A three-jaw air gripper needs 4,500 of these sliding jaws a year. Radii are from the gripper's axis, heights from the guide slot's floor, jaw closed.
- Guide: aluminium T-slot 14 wide, 6 high, neck 9, from about radius 12.5 to 31. The jaw moves 4 mm outward.
- Drive: a cam with a T-track sloping 36° from the axis, inward going up. The track's floor is at radius 5 at the cam's top, height 3.6; the track is 8.4 wide, 3 deep, neck 5, behind lips up to 2.5 thick. The cam rises 5.64 and must push and pull.
- Cover: underside at 9.5, notched 9 wide from radius 10.5.
- Centre: a tube of 7.9 diameter on the axis, put in after the jaws, runs up past the hooks.
- Finger: seat at 19.5; 8 mm slot, 2 mm cross key midway between two M4 screws at radii 16 and 27.
- Load: 92 N radially, 30 above the seat.
- Assembly: all three must slide 2.25 inside closed together.
- Repeat within 0.02 mm; greased once.

Sliding under load on one greasing calls for a hard, smooth jaw: C45, milled, induction hardened, ground and phosphated. Foot and slot differ by 0.08 mm before coating, as ground.

The foot is 13.92 by 5.92 and the jaw 20 long, which puts both finger screws 4.5 from its ends. The load tips the foot, so the inner end of its top curves away on a 4 mm radius instead of bearing on an edge.

The hook's inner face takes the cam's push. Two wings, 2.92 thick and as wide as the web, take the pull. Grooves 3.2 wide behind them clear the lips, and the hook's neck is 4.0 wide, so its 0.5 root radii miss the lips' sharp edges.

The hook stops at height 8.5, 1 mm under the cover. Its nose is mitred so that three jaws can meet inside the closed place. The finger pad is ground to 8 h9 above a relief groove.

CAD program (CadQuery, mm):

```python
"""Jaw: x runs outward from its inner face, which is at radius 11.5 when closed, and z up from the underside of its foot."""

from math import cos, pi, radians, sin, tan
import cadquery as cq

JAW_ANGLES = (0, 120, 240)
WEDGE_ANGLE = 36  # from the axis
WEDGE_SLOPE = tan(radians(WEDGE_ANGLE))
HARD_COAT, PHOSPHATE = 0.0125, 0.005  # what a face grows by: half of 25 um hard anodising, and the jaws' phosphate
JAW_PLAY = 0.045 + 2 * HARD_COAT + 2 * PHOSPHATE  # a set of three jaws is ground to the gauged slots of its head
HOOK_PLAY = 0.07 + 2 * PHOSPHATE
DRILL_POINT = 118
BODY_L = 36
SLOT_Z = 7.5
SLOT_W = 14
SLOT_H = 6
JAW_R, JAW_Z = 11.5, BODY_L + SLOT_Z
JAW_L, JAW_H, JAW_EDGE = 20, 19.5, 0.25
JAW_W = 7.98 - 2 * PHOSPHATE  # the pad for the finger is 8 h9, in the middle of its tolerance when coated
FOOT_W, FOOT_H = SLOT_W - JAW_PLAY, SLOT_H - JAW_PLAY
JAW_ROOT, FOOT_LEAD = 0.5, 0.5  # inside corners of the hardened part, and its lead-in
RUNNER_R, RUNNER_L = 4, 1.8  # the foot's top curves away at its inner end, where it bears under the slot's lips
PAD_H, RELIEF_W, RELIEF_DEPTH = 3.2, 1.5, 0.5
KEY_W, KEY_DEPTH = 2.01 + 2 * PHOSPHATE, 2  # the cross slot for the finger's key is 2 H9, likewise
FINGER_PITCH, FINGER_THREAD, FINGER_CSK_D = 11, 4, 5  # two M4 x 0.7 for the finger
FINGER_THREAD_DEPTH, FINGER_DRILL, FINGER_DRILL_DEPTH = 9.8, 3.3, 11  # 8 of full thread above the tap's lead
FINGER_X = ((JAW_L - FINGER_PITCH) / 2, (JAW_L + FINGER_PITCH) / 2)
HOOK_TOP, HOOK_NOSE = 8.5, -7.2  # the hook reaches in under the cover plate
HOOK_TOE = 0.5  # the wings' lower edge is cut square: it doesn't scrape the slot's floor, and lets the cam's lips in
JAW_ENTRY = 2.25  # so far inside their closed place the three mitred noses meet, and the hooks stand over the mouths of the cam's tracks
CAM_Z = 37.9
CAM_H = 9.2
TRACK_R = 5  # the track's floor at the cam's top face
TRACK_T = 3
TRACK_NECK_W = 5
HOOK_T, HOOK_NECK_W, HOOK_GAP = TRACK_T - HOOK_PLAY, TRACK_NECK_W - 2 * JAW_ROOT, 3.2
HOOK_HEEL = TRACK_R + (CAM_Z + CAM_H - JAW_Z) * WEDGE_SLOPE - JAW_R  # where the hook's face meets the foot's underside


def point_length(d):
    return d / 2 / tan(radians(DRILL_POINT / 2))


def drilled(steps, mouth):
    """The room of a hole along -z: steps of (diameter, depth), a chamfered mouth, and the drill's point."""
    corners, top = [(0, 0), (steps[0][0] / 2 + mouth, 0)], mouth
    for d, depth in steps:
        corners += [(d / 2, -top), (d / 2, -depth)]
        top = depth
    corners.append((0, -top - point_length(steps[-1][0])))
    return cq.Workplane("XZ").polyline(corners).close().revolve(360, (0, 0, 0), (0, 1, 0))


def rounded(width, height, centres):
    """Rectangles about these points, with the corner radius of the hardened part."""
    return cq.Sketch().push(centres).rect(width, height).reset().vertices().fillet(JAW_ROOT).reset()


def slope_plane(r, z):
    """A section square to the wedge, through a point of its face: x runs across, y away from the axis, and the normal uphill."""
    uphill = (-sin(radians(WEDGE_ANGLE)), 0, cos(radians(WEDGE_ANGLE)))
    return cq.Plane(origin=(r, 0, z), xDir=(0, -1, 0), normal=uphill)


def hook_x(z, behind=0.0):
    """On the jaw: x of the hook's sloping face at height z, or of a plane so far behind it."""
    return HOOK_HEEL - z * WEDGE_SLOPE + behind / cos(radians(WEDGE_ANGLE))


def jaw_side():
    """The jaw seen from the side (x, z)."""
    return [(HOOK_HEEL, 0), (JAW_L, 0), (JAW_L, JAW_H), (0, JAW_H), (0, HOOK_TOP), (HOOK_NOSE, HOOK_TOP), (HOOK_NOSE, (HOOK_HEEL - HOOK_NOSE) / WEDGE_SLOPE)]


def runner_centre():
    """On the jaw (x, z): the centre of the curve at the inner end of the foot's top."""
    return hook_x(FOOT_H, HOOK_T + HOOK_GAP) + RUNNER_L, FOOT_H - RUNNER_R


def mitre_y(x):
    """On the jaw: y of the mitre on its nose, which lies midway to the next jaw when the three meet."""
    return (x + JAW_R - JAW_ENTRY) * tan(pi / len(JAW_ANGLES))


crest, below = runner_centre()
jaw = (
    cq.Workplane("XZ", origin=(0, FOOT_W / 2, 0))
    .polyline(jaw_side())
    .close()
    .extrude(FOOT_W)
    .edges(cq.selectors.NearestToPointSelector((0, 0, HOOK_TOP)))
    .fillet(JAW_ROOT)
)

# the web stands on the foot
shoulders = rounded(FOOT_W, JAW_H, [(side * (JAW_W + FOOT_W) / 2, RUNNER_R + JAW_H / 2) for side in (-1, 1)])
jaw = jaw.cut(cq.Workplane("YZ", origin=(crest, 0, below)).placeSketch(shoulders).extrude(JAW_L))
runners = cq.Workplane("YZ", origin=(crest, 0, below)).placeSketch(shoulders).revolve(90, (0, 0, 0), (-1, 0, 0))
jaw = jaw.cut(runners)

# the T-hook: two wings as wide as the web, and behind them the grooves for the cam's lips
wings = (
    cq.Workplane(slope_plane(HOOK_HEEL, 0))
    .workplane(offset=-JAW_H)
    .pushPoints([(side * (JAW_W + FOOT_W) / 2, HOOK_T + HOOK_GAP - JAW_L / 2) for side in (-1, 1)])
    .rect(FOOT_W, JAW_L)
    .extrude(2 * JAW_H)
)
grooves = (
    cq.Workplane(slope_plane(HOOK_HEEL, 0))
    .workplane(offset=-JAW_H)
    .placeSketch(rounded(FOOT_W, HOOK_GAP, [(side * (HOOK_NECK_W + FOOT_W) / 2, HOOK_T + HOOK_GAP / 2) for side in (-1, 1)]))
    .extrude(2 * JAW_H)
)
leads = (  # leads the foot into its slot
    cq.Workplane(slope_plane(HOOK_HEEL, 0))
    .workplane(offset=-JAW_H)
    .pushPoints([(side * FOOT_W / 2, HOOK_T + HOOK_GAP) for side in (-1, 1)])
    .polygon(4, 2 * FOOT_LEAD)
    .extrude(2 * JAW_H)
)
jaw = jaw.cut(wings).cut(grooves).cut(leads)

# the wings' toes
toes = rounded(HOOK_GAP, FOOT_W, [(hook_x(HOOK_TOE, HOOK_T) + HOOK_GAP / 2, side * (HOOK_NECK_W + FOOT_W) / 2) for side in (-1, 1)])
jaw = jaw.cut(cq.Workplane("XY").placeSketch(toes).extrude(2 * HOOK_TOE))

# the nose's mitres
mitre = (
    cq.Workplane("XY")
    .polyline([(HOOK_NOSE, mitre_y(HOOK_NOSE)), (HOOK_NOSE + 1, mitre_y(HOOK_NOSE + 1)), (HOOK_NOSE, mitre_y(HOOK_NOSE + 1))])
    .close()
    .extrude(HOOK_TOP)
)
jaw = jaw.cut(mitre).cut(mitre.mirror("XZ"))

# the foot's edges
jaw = jaw.faces("<Y or >Y").edges().filter(lambda e: e.Center().x > JAW_L / 3).chamfer(JAW_EDGE)

# The finger pad
relief = (
    cq.Workplane("XY", origin=(JAW_L / 2, 0, JAW_H - PAD_H))
    .rect(JAW_L, JAW_W)
    .rect(JAW_L - 2 * RELIEF_DEPTH, JAW_W - 2 * RELIEF_DEPTH)
    .extrude(-RELIEF_W)
)
key = cq.Workplane("XY", origin=(JAW_L / 2, 0, JAW_H - KEY_DEPTH / 2)).box(KEY_W, JAW_W, KEY_DEPTH)
jaw = jaw.cut(relief).cut(key)
corners = jaw.edges("|Z").filter(lambda e: e.Center().z > JAW_H - PAD_H and abs(e.Center().x - JAW_L / 2) > KEY_W)
jaw = jaw.newObject(jaw.edges(">Z").vals() + corners.vals()).chamfer(JAW_EDGE)
mouth = (FINGER_CSK_D - FINGER_THREAD) / 2
finger_hole = drilled([(FINGER_THREAD, FINGER_THREAD_DEPTH), (FINGER_DRILL, FINGER_DRILL_DEPTH)], mouth)
for x in FINGER_X:
    jaw = jaw.cut(finger_hole.translate((x, 0, JAW_H)))

result = jaw
```
